This part closes the front of a 3 kW servo motor and bolts it to a machine with a 110 mm pilot bore and four M8 screws on a 145 mm circle at 45°. Measured rearward from the mounting face, it holds a 30 x 47 x 7 shaft seal from -6 to 1 mm and a 30 x 72 x 19 bearing from 3 to 22 mm, whose outer ring is clamped by a 2 mm flat ring with four M4 x 12 screws at 42 mm radius, at 45°; the motor frame, with a 114 mm bore, meets it at 14 mm, sealed by a 2 mm O-ring, and four M6 tie screws arrive at (57, 32), (32, -57), (-57, -32) and (-32, 57), seen from the rear with x to the right and y up, ending at 1.6 mm. The bearing brings 1,400 N radially and 570 N axially, at about 100 °C and under hosing; 3,000 are needed a year.

Bearing, seal, pilot and frame must share one axis, while the rest is pockets and bosses. Die-cast A380 gives those cheaply at 3,000 a year, and turning removes 0.6 mm where fits matter.

The bearing sits in an 80 mm hub joined to the rim by a floor and eight ribs, so the radial load reaches the bolted rim without a solid block. The hub face is turned at 21.8 mm. The bearing then stands 0.2 mm proud and the ring clamps it, not the casting. M4 threads are 11.5 mm deep for the 9.8 mm of screw that enters.

A spigot 7 mm long, 0.05 mm smaller than the frame bore, carries the O-ring groove. The corners are cored back to 5 mm, with 12 mm bosses under the M8 heads. Pockets in the mounting face keep the walls even for casting. Cut outer edges are broken by 0.3 mm for handling.

The part in FreeCAD (millimetres):

```python
"""Front flange."""

import math
import FreeCAD as App
import Part
from FreeCAD import Vector

SQUARE = 130
DRAFT = 1.0
CORE_DRAFT = 1.5
STOCK = 0.6  # on the machined faces of castings
LEAD_IN = 0.5
EDGE_BREAK = 0.3  # on cut edges that a hand meets
PITCH = {2.5: 0.45, 3: 0.5, 4: 0.7, 6: 1.0, 8: 1.25}
FLANGE_T, FLANGE_CORNER_R = 14, 23
RELIEF_T, BOLT_BOSS_T, BOLT_BOSS_D = 5, 12, 18
PILOT_D, PILOT_H = 110, 6
MOUNT_PCD, MOUNT_D = 145, 9
FLANGE_ROOM_D, FLANGE_HUB_D, FLANGE_RIBS, FLANGE_RIB_T = 105, 80, 8, 3
FACE_POCKET_R, FACE_POCKET_W, FACE_POCKET_L, FACE_POCKET_SHORT = 60, 4.2, 10.5, 5.5  # cored in the mounting face
PILOT_RECESS = (76, 54, 4.5)  # outside, inside, depth
SEAL_D = 47
SEAL_LIP_D = 43
S_SEAL_SEAT = 1
SPIGOT_L, SPIGOT_PLAY = 7, 0.05
ORING_GROOVE_W = 2.65
ORING_GROOVE_H = 1.55
ORING_AT = 2
SHOULDER_R = 65.5
TOP_HALF, SIDE_HALF = 39, 38  # half widths of the motor frame's top and side blocks; the flange's corners are cored outside them
TIE_FAR = 57
TIE_NEAR = 32
TIE_SCREWS = [(TIE_FAR, TIE_NEAR), (TIE_NEAR, -TIE_FAR), (-TIE_FAR, -TIE_NEAR), (-TIE_NEAR, TIE_FAR)]  # a pinwheel
FRONT_BORE = 114
FRONT_BEARING = (30, 72, 19)
S_FRONT_BEARING = 3
S_KEEPER = S_FRONT_BEARING + FRONT_BEARING[2]
KEEPER_D = 94
KEEPER_BORE = 64
KEEPER_SCREW_R = 42
KEEPER_BOSS_D = 8.6
S_HUB_FACE = S_KEEPER - 0.2  # the narrowest outer ring stands proud of the flange's hub, so that the keeper really clamps it
S_HUB_CAST = S_KEEPER + 0.5  # that face as cast

ORIGIN = Vector(0, 0, 0)
X_AXIS, Y_AXIS, Z_AXIS = Vector(1, 0, 0), Vector(0, 1, 0), Vector(0, 0, 1)


def polar(r, angle):
    return (r * math.cos(math.radians(angle)), r * math.sin(math.radians(angle)))


def ring_of(r, angles):
    return [polar(r, a) for a in angles]


def lean(length, angle=DRAFT):
    """What a drafted wall gains over that length."""
    return length * math.tan(math.radians(angle))


def turned(points):
    """A solid of revolution about z, from (radius, z) points."""
    section = Part.makePolygon([Vector(r, 0, z) for r, z in points + points[:1]])
    return Part.Face(section).revolve(ORIGIN, Z_AXIS, 360)


def disc(d, z, height, draft=0, at=(0, 0)):
    """A round pad that gets narrower upwards by its draft."""
    base = Vector(at[0], at[1], z)
    if draft:
        return Part.makeCone(d / 2, d / 2 - lean(height, draft), height, base)
    return Part.makeCylinder(d / 2, height, base)


def ring(d, bore, z, height, draft):
    """A ring whose two walls lean towards each other."""
    return disc(d, z, height, draft).cut(disc(bore, z, height, -draft))


def block(w, h, z, height, draft):
    """A rectangular pad that gets narrower upwards by its draft."""
    sections = []
    for up in (0, height):
        x, y = w / 2 - lean(up, draft), h / 2 - lean(up, draft)
        corners = [(-x, -y), (x, -y), (x, y), (-x, y), (-x, -y)]
        sections.append(Part.makePolygon([Vector(px, py, z + up) for px, py in corners]))
    return Part.makeLoft(sections, True, True)


def on_circle(centre, r, angle):
    x, y = polar(r, angle)
    return centre + Vector(x, y, 0)


def arc(centre, r, start, end):
    return Part.Arc(on_circle(centre, r, start), on_circle(centre, r, (start + end) / 2), on_circle(centre, r, end)).toShape()


def line(a, b):
    return Part.LineSegment(a, b).toShape()


def face_at(part, z):
    """The largest flat face at that height."""
    flat = [f for f in part.Faces if f.BoundBox.ZMin > z - 0.01 and f.BoundBox.ZMax < z + 0.01]
    return max(flat, key=lambda f: f.Area)


def tap_depths(d, thread):
    """Depth of the full thread and of the drilled hole under it."""
    return thread, thread + 1.6 * PITCH[d]


def blind_holes(d, thread, z, spots):
    """Tapped blind holes as solids, with the drill's point."""
    core, (_, drilled) = (d - PITCH[d]) / 2, tap_depths(d, thread)
    hole = turned([(0, 0), (d / 2, 0), (d / 2, -thread), (core, -thread), (core, -drilled), (0, -drilled - 0.6 * core)])
    return [hole.translated(Vector(x, y, z)) for x, y in spots]


def spigot_outline(bore, face, way):
    """Spigot with its O-ring groove and lead-in, from the joint face to its end."""
    r = (bore - SPIGOT_PLAY) / 2
    root, z = bore / 2 - ORING_GROOVE_H, lambda a: face + way * a
    return [(r, z(0)), (r, z(ORING_AT)), (root, z(ORING_AT)), (root, z(ORING_AT + ORING_GROOVE_W)), (r, z(ORING_AT + ORING_GROOVE_W)), (r, z(SPIGOT_L - 1)), (r - LEAD_IN, z(SPIGOT_L))]


MOUNT_HOLES = ring_of(MOUNT_PCD / 2, (45, 135, 225, 315))
KEEPER_SCREWS = ring_of(KEEPER_SCREW_R, (45, 135, 225, 315))
KEEPER_THREAD = 11.5
FLANGE_SEAL_BORE = [(SEAL_D / 2 + LEAD_IN, -PILOT_H), (SEAL_D / 2, -PILOT_H + 1), (SEAL_D / 2, S_SEAL_SEAT), (SEAL_LIP_D / 2, S_SEAL_SEAT)]
FLANGE_BEARING_BORE = [(FRONT_BEARING[1] / 2 + LEAD_IN, S_HUB_FACE), (FRONT_BEARING[1] / 2, S_HUB_FACE - 1), (FRONT_BEARING[1] / 2, S_FRONT_BEARING),
                       (KEEPER_BORE / 2, S_FRONT_BEARING), (KEEPER_BORE / 2, S_FRONT_BEARING - 0.7), (SEAL_LIP_D / 2, S_FRONT_BEARING - 0.7)]


def rounded_square(width, r, z):
    c = width / 2 - r
    centres = [Vector(c, c, z), Vector(-c, c, z), Vector(-c, -c, z), Vector(c, -c, z)]
    edges = []
    for k in range(4):
        edges.append(arc(centres[k], r, 90 * k, 90 * k + 90))
        edges.append(line(on_circle(centres[k], r, 90 * k + 90), on_circle(centres[(k + 1) % 4], r, 90 * k + 90)))
    return Part.Wire(edges)


def relief_outline(z, grow):
    """Outline of a corner relief, outside the shoulder, with its two inner corners rounded."""
    x, y, shoulder, r = TOP_HALF + 0.3, SIDE_HALF + 0.3, SHOULDER_R + 0.3, 3
    # centres of the rounded corners, and their directions from the axis
    a = Vector(x + r, math.sqrt((shoulder + r) ** 2 - (x + r) ** 2), z)
    b = Vector(math.sqrt((shoulder + r) ** 2 - (y + r) ** 2), y + r, z)
    to_a, to_b = math.degrees(math.atan2(a.y, a.x)), math.degrees(math.atan2(b.y, b.x))
    top_left = Vector(x - grow, y + 40 + grow, z)
    top_right = Vector(x + 40 + grow, y + 40 + grow, z)
    low_right = Vector(x + 40 + grow, y - grow, z)
    return Part.Wire([
        line(top_left, on_circle(a, r + grow, 180)),
        arc(a, r + grow, 180, 180 + to_a),
        arc(Vector(0, 0, z), shoulder - grow, to_a, to_b),
        arc(b, r + grow, 180 + to_b, 270),
        line(on_circle(b, r + grow, 270), low_right),
        line(low_right, top_right),
        line(top_right, top_left),
    ])


def corner_relief():
    """What is cored out behind one corner of the flange, round its bolt boss."""
    relief = Part.makeLoft([relief_outline(RELIEF_T, 0), relief_outline(RELIEF_T + FLANGE_T, lean(FLANGE_T))], True, True)
    relief = relief.makeFillet(1.5, [e for e in relief.Edges if e.BoundBox.ZMax < RELIEF_T + 0.1])
    boss = block(2 * BOLT_BOSS_D, BOLT_BOSS_D + 2, RELIEF_T - 1, BOLT_BOSS_T - RELIEF_T + 1, 2 * DRAFT)
    boss = boss.translated(Vector(MOUNT_PCD / 2, 0, 0)).rotated(ORIGIN, Z_AXIS, 45)
    return relief.cut(boss)


def slot_outline(z, half, first, last):
    """A slot of that half width along an arc about the axis."""
    middle = Vector(0, 0, z)
    return Part.Wire([
        arc(middle, FACE_POCKET_R + half, first, last),
        arc(on_circle(middle, FACE_POCKET_R, last), half, last, last + 180),
        arc(middle, FACE_POCKET_R - half, last, first),
        arc(on_circle(middle, FACE_POCKET_R, first), half, first + 180, first + 360),
    ])


def face_pockets():
    """Pockets in the mounting face, from one tie screw to the next, that keep the wall even."""
    first = math.degrees(math.atan2(TIE_NEAR, TIE_FAR)) + FACE_POCKET_SHORT
    last = first + 90 - 2 * FACE_POCKET_SHORT
    half = FACE_POCKET_W / 2
    slot = Part.makeLoft([slot_outline(-STOCK, half, first, last),
                          slot_outline(FACE_POCKET_L, half - lean(FACE_POCKET_L + STOCK, 2 * DRAFT), first, last)], True, True)
    slots = [slot.rotated(ORIGIN, Z_AXIS, 90 * k) for k in range(len(TIE_SCREWS))]
    rounds = [disc(2 * FACE_POCKET_W, -STOCK, FACE_POCKET_L, 2 * DRAFT, (y, x)) for x, y in TIE_SCREWS]
    return slots[0].multiFuse(slots[1:] + rounds).removeSplitter()


def flange_casting():
    floor, end = -0.5, FLANGE_T + SPIGOT_L + STOCK
    room = disc(FLANGE_ROOM_D - 2 * lean(end - floor, CORE_DRAFT), floor, end - floor, -CORE_DRAFT)
    room = room.makeFillet(3, [e for e in room.Edges if e.BoundBox.ZMax < floor + 0.1])
    relief = corner_relief()

    width, height = SQUARE + 2 * lean(FLANGE_T), FLANGE_T + 2 * STOCK
    casting = Part.makeLoft([rounded_square(width, FLANGE_CORNER_R, -STOCK),
                             rounded_square(width - 2 * lean(height), FLANGE_CORNER_R - lean(height), -STOCK + height)], True, True)
    casting = casting.cut([relief, relief.mirror(ORIGIN, X_AXIS), relief.mirror(ORIGIN, Y_AXIS), relief.rotated(ORIGIN, Z_AXIS, 180)])
    pilot = turned([(0, 0), (0, -PILOT_H - STOCK), (PILOT_D / 2 + STOCK, -PILOT_H - STOCK), (PILOT_D / 2 + STOCK + lean(PILOT_H, 2), 0)])
    spigot = disc(FRONT_BORE + 2 * STOCK + 0.3, FLANGE_T, end - FLANGE_T, DRAFT)
    casting = casting.fuse([pilot, spigot]).removeSplitter()
    casting = casting.cut([room, face_pockets()])
    casting = casting.cut(ring(PILOT_RECESS[0], PILOT_RECESS[1], -PILOT_H - STOCK, PILOT_RECESS[2] + STOCK, 5 * DRAFT))
    casting = casting.cut([disc(4, FLANGE_T - 10, 11, -CORE_DRAFT, at) for at in TIE_SCREWS])  # cored leads for the drills
    casting = casting.cut([disc(MOUNT_D - 2, -STOCK, FLANGE_T, -CORE_DRAFT, at) for at in MOUNT_HOLES])

    hub = disc(FLANGE_HUB_D + 1, floor, S_HUB_CAST - floor, CORE_DRAFT)
    bosses = [disc(KEEPER_BOSS_D, floor, S_HUB_CAST - floor, CORE_DRAFT, at) for at in KEEPER_SCREWS]
    rib = block((FLANGE_ROOM_D - FLANGE_HUB_D) / 2 + 4, FLANGE_RIB_T + 0.6, floor, FLANGE_T, CORE_DRAFT)
    rib = rib.translated(Vector((FLANGE_HUB_D + FLANGE_ROOM_D) / 4, 0, 0))
    ribs = [rib.rotated(ORIGIN, Z_AXIS, 360 / FLANGE_RIBS * k) for k in range(FLANGE_RIBS)]
    casting = casting.fuse([hub] + bosses + ribs).removeSplitter()

    seal, bore, throat = SEAL_D / 2 - STOCK, FRONT_BEARING[1] / 2 - STOCK, SEAL_LIP_D / 2 - STOCK
    casting = casting.cut(turned([(0, -PILOT_H - STOCK), (seal, -PILOT_H - STOCK), (seal - 0.3, S_SEAL_SEAT - STOCK), (throat, S_SEAL_SEAT - STOCK), (throat - 0.2, S_FRONT_BEARING + STOCK),
                                  (bore - 0.4, S_FRONT_BEARING + STOCK), (bore, S_HUB_CAST), (0, S_HUB_CAST)]))
    return casting.removeSplitter()


flange = flange_casting()
flange = flange.cut(turned([(0, -10), (SQUARE, -10), (SQUARE, 0), (PILOT_D / 2, 0), (PILOT_D / 2, -PILOT_H + 1), (PILOT_D / 2 - 1, -PILOT_H),
                            *FLANGE_SEAL_BORE, *FLANGE_BEARING_BORE[::-1], (KEEPER_D / 2 + 2, S_HUB_FACE), (KEEPER_D / 2 + 2, FLANGE_T + SPIGOT_L),
                            *spigot_outline(FRONT_BORE, FLANGE_T, 1)[::-1], (SQUARE, FLANGE_T), (SQUARE, 30), (0, 30)]))
flange = flange.cut([disc(MOUNT_D, 0, FLANGE_T, at=at) for at in MOUNT_HOLES])
flange = flange.cut([disc(6, 0, FLANGE_T, at=at) for at in TIE_SCREWS])
flange = flange.cut(blind_holes(4, KEEPER_THREAD, S_HUB_FACE, KEEPER_SCREWS)).removeSplitter()

for z, bare in ((0, PILOT_D), (FLANGE_T, FRONT_BORE)):  # mounting face and joint face, all but the foot of pilot and spigot
    rims = [e for e in face_at(flange, z).Edges if math.hypot(e.Vertexes[0].X, e.Vertexes[0].Y) > bare / 2 + EDGE_BREAK]
    flange = flange.makeChamfer(EDGE_BREAK, rims)
rims = [e for e in flange.Edges if isinstance(e.Curve, Part.Circle) and len(e.Vertexes) == 1 and abs(e.CenterOfMass.z - BOLT_BOSS_T) < 0.1]
flange = flange.makeChamfer(EDGE_BREAK, rims)
flange = flange.cut(ring(PILOT_RECESS[0] + 2 * EDGE_BREAK, PILOT_RECESS[1] - 2 * EDGE_BREAK, -PILOT_H, 2 * EDGE_BREAK, 45))  # both rims of the pilot's recess

result = flange.removeSplitter()
Part.show(result)
```
